- Two decks in a robot's chest lie 83 mm apart and carry the shoulders at their ends. This piece ties them together at mid-depth.
- Datum: the middle of the lower deck's top face; Y across, Z up.
- Lower deck: two M5 screws from below at Y = ±58.
- Upper deck: underside at Z = 83; four M4 screws from above at Y = ±36 and ±58.
- A motion controller stands on the lower deck and runs through under this piece: 100 mm wide, 36 high.
- A braking resistor is screwed to the rear face with two M3 screws at Y = ±47, Z = 65.
- Room: shoulder drives end at Y = ±66.
- Load: 560 N sideways at the upper deck when the robot pushes off on one arm; 725 N upward when it hangs from a hoist.
- 100 a year.

The controller fills the middle, so the tie must straddle it. Two separate posts would each have to resist the side load by their end joints alone. One flat arch stiffens its own corners.

I mill it from 7 mm 7075 plate, 130 mm wide, which leaves 1 mm to each shoulder drive. The opening is 103 mm wide and clears the controller by 1.5 mm a side. That leaves legs 13.5 mm wide.

Each leg takes 280 N. At 37 mm up, where the roof begins, the bending is 10.4 N m, and over 213 mm³ that makes 49 MPa.

The roof rises to a peak with 14 mm of metal above it. A side load bends an arch least at its middle, so the metal can go there and stay at the corners, where the top screws and the resistor's threads also need it. The inner corners have a 7 mm radius for the cutter. The piece is anodised.

CAD program (build123d, mm):

```python
"""Deck arch. It straddles the motion controller, and holds the top deck against the shoulders' pull.
X points forward. The lower deck's top face, the brief's Z = 0, is at Z = 219 here."""

import math
from collections import namedtuple
from build123d import *

X, Y, Z = (1, 0, 0), (0, 1, 0), (0, 0, 1)
SKETCH = {X: Plane.YZ, Y: Plane.XZ, Z: Plane.XY}  # the plane square to each axis


def back(way):
    return tuple(-v for v in way)


def outline(*wheels):
    """The face inside a band laid anticlockwise round wheels (u, v, r); r = 0 is a corner, r < 0 a hollow bend."""
    if len(wheels) == 1:
        return Face(Wire.make_circle(wheels[0][2], Plane((*wheels[0][:2], 0))))
    runs, edges = [], []
    for (u, v, r), (p, q, s) in zip(wheels, wheels[1:] + wheels[:1]):
        lean = math.atan2(q - v, p - u) - math.acos((r - s) / math.hypot(p - u, q - v))
        out = Vector(math.cos(lean), math.sin(lean))
        runs.append((Vector(u, v) + out * r, Vector(p, q) + out * s))
    for (a, b), (c, _) in zip(runs, runs[1:] + runs[:1]):
        edges.append(Edge.make_line(a, b))
        if (c - b).length > 1e-6:
            edges.append(Edge.make_tangent_arc(b, b - a, c))
    return Face(Wire(edges))


def oblong(u0, u1, v0, v1, r=0):
    return [(u0 + r, v0 + r, r), (u1 - r, v0 + r, r), (u1 - r, v1 - r, r), (u0 + r, v1 - r, r)]


def sketch(axis, at):
    """The sketch plane square to an axis, at that coordinate."""
    return SKETCH[axis].offset(-at if axis == Y else at)


def spun(points, at=(0, 0, 0), way=Z):
    """A profile of (radius, height) turned about a line."""
    face = Face(Wire.make_polygon([(r, 0, z) for r, z in points]))
    return Solid.revolve(face, 360, Axis.Z).moved(Plane(at, z_dir=way).location)


PITCH = {2: 0.4, 2.5: 0.45, 3: 0.5, 4: 0.7, 5: 0.8, 6: 1, 8: 1.25}
POINT = 0.18
Bore = namedtuple("Bore", "kind at way d depth thread sink", defaults=(0, 0))  # way points into the metal


def drill_size(hole):
    if hole.kind == "tap":
        return round(hole.d - PITCH[hole.d], 2)
    return round(math.ceil(hole.d * 10) / 10 - (0.3 if hole.d > 5 else 0.2), 1) if hole.kind == "ream" else hole.d


def tap(at, way, m, grip):
    """A blind thread for a screw that goes in by grip: tap and drill each run on by a pitch and a half or more."""
    run_out = math.ceil(16 * PITCH[m]) / 10
    return Bore("tap", at, way, m, grip + 2 * run_out, grip + run_out)


def tap_through(at, way, m, depth):
    return Bore("tap", at, way, m, depth, depth)


def drilled(blank, holes):
    """The piece with its holes. It keeps its blank and its hole list."""
    cutters = []
    for hole in holes:
        r, core = hole.d / 2, drill_size(hole) / 2
        side = [(hole.sink / 2, -0.5), (hole.sink / 2, 0), (r, hole.sink / 2 - r)] if hole.sink else [(r, -1)]
        if 0 < hole.thread < hole.depth:
            side += [(r, hole.thread), (core, hole.thread), (core, hole.depth), (0, hole.depth + 2 * POINT * core)]
        else:
            end = hole.depth + 0.5 * (hole.kind != "seat")
            side += [(r, end), (0, end)]
        cutters.append(spun([(0, side[0][1]), *side], hole.at, hole.way))
    with BuildPart() as piece:
        add(blank)
        if cutters:
            add(cutters, mode=Mode.SUBTRACT)
    result = piece.part
    result.blank, result.holes = blank, holes
    return result


DECK = 7
MID_DECK_Z = 212
TOP_DECK_Z = 302


def plate(wheels, axis, start, end, mode=Mode.ADD):
    """Extrudes an outline, in the piece that is being built, between two coordinates along an axis."""
    extrude(sketch(axis, start) * outline(*wheels), end - start, axis, mode=mode)


def pocket(wheels, axis, start, end):
    plate(wheels, axis, start, end, Mode.SUBTRACT)


def corners(*points):
    return [(u, v, 0) for u, v in points]


ARCH_HALF, ARCH_FEET, ARCH_SCREWS, RESISTOR_Z, RESISTOR_SCREWS = 65, (-58, 58), (-58, -36, 36, 58), 284, (-47, 47)

z0, z1 = MID_DECK_Z + DECK, TOP_DECK_Z
with BuildPart() as arch:
    plate(oblong(-ARCH_HALF, ARCH_HALF, z0, z1), X, -DECK / 2, DECK / 2)
    pocket([*corners((-51.5, z0 - 1), (51.5, z0 - 1)), (44.5, z0 + 37, 7), (0, z1 - 21, 7), (-44.5, z0 + 37, 7)], X, -DECK / 2, DECK / 2)
holes = [tap((0, y, z0), Z, 5, 9) for y in ARCH_FEET] + [tap((0, y, z1), back(Z), 4, 7) for y in ARCH_SCREWS]

result = drilled(arch.part, holes + [tap_through((DECK / 2, y, RESISTOR_Z), back(X), 3, DECK) for y in RESISTOR_SCREWS])
```
